- Lines the bolt hole in each cheek of the aluminium fork that holds a helicopter's rotor blade.
- Measured from the fork's mid-plane: the cheek's outer face lies at 17 mm, and the blade's root reaches to 9 mm on each side.
- A 26.4 mm bore along the fork hollows out the cheek from inside. On the bolt's centre line only 3.8 mm of it is left.
- The cheek's hole may be up to 16 mm.
- Bolt: M10 with a close-tolerance 10 mm shank, its head or washer bearing on the outer face. It also has to clamp the root.
- The blade pulls 8 kN, shared by two cheeks.

Two problems meet in this cheek: it is thin where the bolt passes, and there is a gap between it and the root. Tightening the bolt across that gap would only bend the cheeks.

So the bush is longer than the cheek is thick. At 8 mm it reaches from the outer face, at 17 mm, to the root, at 9 mm, and the clamp force runs through solid steel.

It also spreads the pull. A bare 10 mm bolt would press on the hollowed aluminium with about 97 MPa; a 16 mm bush brings that down to about 54 MPa. Inside, 4 kN on 10 × 8 mm is 50 MPa.

I turn it from 42CrMo4 in two chuckings, so that both clamping faces are square to the bore, and blacken it. The outside is 16.02 mm, a press fit in a 16 mm hole, and 0.3 mm chamfers lead it in.

CAD program (FreeCAD, mm):

```python
"""Fork bush. Pressed through a cheek, it reaches across the fork's bore to the blade's root, so that the bolt clamps through solid steel. z = 0 is its face on the root, 9 mm from the fork's mid-plane, and z runs outward"""

import FreeCAD as App
import Part
from FreeCAD import Vector

TIGHT = 0.01
FORK_H = 34
ROOT_T = 18
BLADE_BOLT = (10, 50, 35)
FORK_BUSH_D = 16

bore = BLADE_BOLT[0]
outside = FORK_BUSH_D + 2 * TIGHT
length = (FORK_H - ROOT_T) / 2
lead = 0.3  # lead-in chamfer

ring = Part.makeCylinder(outside / 2, length).cut(Part.makeCylinder(bore / 2, length))
rims = [e for e in ring.Edges if isinstance(e.Curve, Part.Circle)]
ring = ring.makeChamfer(lead, rims)

result = ring
Part.show(result)
```
